This part closes the body of a driverless vehicle, under its deck. Origin at the vehicle's middle, x toward the tail, mm.

- Rests on two 40 wide rails at y ±195, with M5 rivet nuts at x -490, -345, -235, 20, 440.
- Meets the side panels' inner faces at y ±323 and the end hoods at x ±526. Panels hang from it by M5 tabs at x ±140, ±420, y ±240.
- Goes on from above, over ten welded 30 diameter posts (x -450, -400, -185, -110, 380; y ±195) and a 240 square pad at the origin.
- Inverter (x -402 to -262, y ±163) and rail devices (x -230 to -140, y ±159) must lift out.
- Two scanners on brackets, 56 x 68 overall, dip through at (246, ±120); M3 screws at ±15, ±46 from there, driven from above.
- Cable grommet for an 80 hole at (452, 90).

100 a year.

Everything here lies in one plane, so the part is a flat sheet of 2 mm DC01, laser-cut in one go and powder coated. It needs no folds: the rails carry it, and it overhangs them by 108 mm to hold the light side panels.

It measures 1051 x 646 mm, which leaves half a millimetre to each end hood.

The sheet must drop over parts already welded to the frame. Its post holes are therefore 42 mm and the pad's window 252 mm, 6 mm clear all round. The M5 holes are 6.5 mm, to take up the scatter of a welded frame.

One window, 272 x 336 mm, serves both inverter and rail devices. It stops 11 mm short of the pad's window, and 6 mm short of the nearest post holes. Left sharp, its laser-cut edges could cut the hands that lift the units out. Before coating, the edges of the outline and of all openings but the screw holes are therefore broken by 0.3 mm on both faces. The screw holes stay as cut, since a clinch nut needs the metal at its hole's edge to grip.

Each scanner gets a 58 x 74 mm window. Its M3 screws go into clinch nuts in 4.2 mm holes, since nobody can reach beneath; these are masked during coating.

CAD program (FreeCAD, mm):

```python
"""Hood top."""

import FreeCAD as App
import Part
from FreeCAD import Vector

CLEARANCE = {3: 3.4, 4: 4.5, 5: 5.5, 6: 6.6, 8: 9, 10: 11, 12: 13.5}


def grid(us, vs):
    return [(u, v) for u in us for v in vs]


def pair(size, middle=0):
    return (middle - size, middle + size)


def oblong(u0, u1, v0, v1, radius=0):
    """A block as thick as the skin, with its upright edges rounded."""
    block = Part.makeBox(u1 - u0, v1 - v0, SKIN_T, Vector(u0, v0, 0))
    if radius:
        upright = [e for e in block.Edges if abs(e.CenterOfMass.z - SKIN_T / 2) < 1e-6]
        block = block.makeFillet(radius, upright)
    return block


def window(at, size, radius=1):
    return oblong(*pair(size[0] / 2, at[0]), *pair(size[1] / 2, at[1]), radius)


def discs(points, d):
    return [Part.makeCylinder(d / 2, SKIN_T, Vector(u, v, 0)) for u, v in points]


HALF_WIDTH = 325
SKIN_T = 2
EDGE_BREAK = 0.3  # the cut edges that a hand meets are dressed so far before coating
SEAM_X = 526
RAIL_Y = 195
ARM_PAD = 240
DECK_SCREWS, HATCH_BOLTS = grid((-450, -110, 380), pair(RAIL_Y)), grid((-400, -185), pair(RAIL_Y))  # what a post hides from one scanner, another sees
HOOD_SCREWS, LID_SCREWS = grid((-542, -490, 20, 440, 542), pair(RAIL_Y)), grid((-345, -235), pair(RAIL_Y))
TAB_XS = (-420, -140, 140, 420)
TAB_SCREW_Y = 240
TAB_SCREWS = grid(TAB_XS, pair(TAB_SCREW_Y))


def moved(points, at):
    return [(u + at[0], v + at[1]) for u, v in points]


DECK_POST_D = 30
SEAM_GAP = 1
SCANNER = 56
SIDE_SCANNERS, SIDE_WINDOW, SIDE_SCREWS = grid([246], pair(120)), (SCANNER + 2, SCANNER + 18), grid(pair(15), pair(46))
SIDE_BRACKET_SCREWS = [point for at in SIDE_SCANNERS for point in moved(SIDE_SCREWS, at)]
SERVICE_WINDOW = (-409, -137, -168, 168)
CABINET_CABLES, CABINET_CABLE_HOLE = (452, 90), 80


def make_hood_top():
    top = oblong(*pair(SEAM_X - SEAM_GAP / 2), *pair(HALF_WIDTH - SKIN_T))
    top = top.cut([
        *discs([*DECK_SCREWS, *HATCH_BOLTS], DECK_POST_D + 12),
        window((0, 0), (ARM_PAD + 12,) * 2, 12),
        oblong(*SERVICE_WINDOW, 8),
        *[window(at, SIDE_WINDOW) for at in SIDE_SCANNERS],
        *discs([CABINET_CABLES], CABINET_CABLE_HOLE),
    ])
    rims = [e for e in top.Edges if abs(e.CenterOfMass.z - SKIN_T / 2) > SKIN_T / 4]
    top = top.makeChamfer(EDGE_BREAK, rims)
    # the screw holes come after, and stay as cut: the clinch nuts need the metal at their edges
    return top.cut([
        *discs([*HOOD_SCREWS[2:-2], *LID_SCREWS, *TAB_SCREWS], CLEARANCE[5] + 1),
        *discs(SIDE_BRACKET_SCREWS, CLINCH_HOLE),
    ])


CLINCH_HOLE = 4.2

result = make_hood_top()
Part.show(result)
```
